The lift cylinder of a balancing arm pulls upward on a steel knuckle, and this part ties the knuckle to the mast's bracket. The pull is up to 7.5 kN and leans at most 3.3° along the long side of the screw pattern.

Measured from the part's middle, the bracket offers four M10 threads at x = ±38 and y = ±23 mm. It is 120 mm wide in y and ends 52 mm out in x. The knuckle's root, 52 mm in x by 25.4 mm in y, stands on the middle for good, while the whole foot must come off the bracket with hand tools. It works indoors; 200 a year.

A flat plate does this: the knuckle is welded to its middle and four M10 screws hold its corners. I laser-cut it from 9.53 mm S355, 100 × 70 mm, which leaves 2 mm to the bracket's end.

Each screw takes a quarter of the pull, 1.9 kN. The two at one end stand 12 mm beyond the knuckle's root, so the plate there bends with 2 × 1,864 N × 12 mm = 45 N m. Over 70 × 9.53 mm that is 42 MPa, low for S355 and gentle on the weld.

The screws sit diagonally off the root's corners, so a 16 mm screw head stays clear of the knuckle. The 11 mm holes leave the foot a little play to line up with the cylinder before it is tightened. The middle of every hole is 12 mm from the two nearest edges.

The model, in OpenSCAD:

```openscad
// Foot plate.

$fn = 96;

T10 = 9.53;
CLEAR_10 = 11;
FOOT_PLATE = [100, 70];
FOOT_SCREW_AT = [38, 23];
CORNER_R = 5;
eps = 0.01;

module rounded_rectangle(size, r) {
    offset(r = r)
        square([size[0] - 2 * r, size[1] - 2 * r], center = true);
}

module corners(x, y) {
    for (i = [-1, 1], j = [-1, 1])
        translate([i * x, j * y, 0])
            children();
}

difference() {
    linear_extrude(height = T10)
        rounded_rectangle(FOOT_PLATE, CORNER_R);
    corners(FOOT_SCREW_AT[0], FOOT_SCREW_AT[1])
        translate([0, 0, -eps])
            cylinder(h = T10 + 2 * eps, d = CLEAR_10);
}
```
